Sixty times a year, a ring nut is needed to clamp two bearings' inner rings on the hollow pan shaft of a camera turret. Take the upper bearing's top face as zero. The shaft has an M28 × 1 thread up to 6 mm, where an encoder ring of Ø46 mm begins. The bearing's inner ring ends at Ø33.8 mm, and the nut must not touch the outer ring or the shields. A fixed retaining plate, 2 mm thick with a Ø39 mm bore, surrounds the nut. The heads of its four screws stand 1.4 mm above it, outside Ø45.3 mm. The nut has to be tightened from the side, before the encoder ring is fitted. It carries the turret's moving part, up to 37 N in a hard landing, as well as its own clamping force.

The load is light and the space is low, so the nut is turned and threaded from 6061 tube.

Only a raised face of Ø33 × 1 mm touches the bearing. It stays on the inner ring, and the rest of the nut stands 1 mm clear of the outer ring and shields. The body is Ø38 mm and turns inside the retaining plate with 0.5 mm to spare all round. At 5.5 mm high the nut leaves 0.5 mm below the encoder ring and has more than five turns of thread.

Two opposite holes in the rim take a hook spanner from the side. They are Ø2.5 mm and centred 3.5 mm up, so their lower edge lies just above the 2 mm plate. At 3 mm deep they leave 2 mm of metal before the thread. The plate's screw heads reach 3.4 mm up and would stop the spanner's bow. The nut is therefore tightened first, and the plate is then passed over it and screwed down.

Medium threadlocker, kept out of the bearing, holds the nut against the rotors' vibration.

The model, in FreeCAD:

```python
"""Pan nut."""

import FreeCAD as App
import Part
from FreeCAD import Vector

PAN_LANDS = (33, 39)  # shoulders touch one ring only
NUT_THREAD = 28
NUT_D = 38
NUT_H = 5.5
NUT_HOLE = (2.5, 3, 3.5)
CHAMFER = 0.3


def half_section(points):
    """Face for a piece that is turned about z, from its corners (r, z)."""
    corners = [Vector(r, 0, z) for r, z in points]
    return Part.Face(Part.makePolygon(corners + corners[:1]))


d, depth, z = NUT_HOLE
part = half_section([
    (NUT_THREAD / 2, 0),
    (PAN_LANDS[0] / 2, 0),
    (PAN_LANDS[0] / 2, 1),
    (NUT_D / 2 - CHAMFER, 1),
    (NUT_D / 2, 1 + CHAMFER),
    (NUT_D / 2, NUT_H - CHAMFER),
    (NUT_D / 2 - CHAMFER, NUT_H),
    (NUT_THREAD / 2, NUT_H),
]).revolve(Vector(0, 0, 0), Vector(0, 0, 1), 360)

for side in (1, -1):
    # starts 1 mm outside the rim
    hole = Part.makeCylinder(d / 2, depth + 1, Vector(0, -side * (NUT_D / 2 + 1), z), Vector(0, side, 0))
    part = part.cut(hole)

result = part
Part.show(result)
```
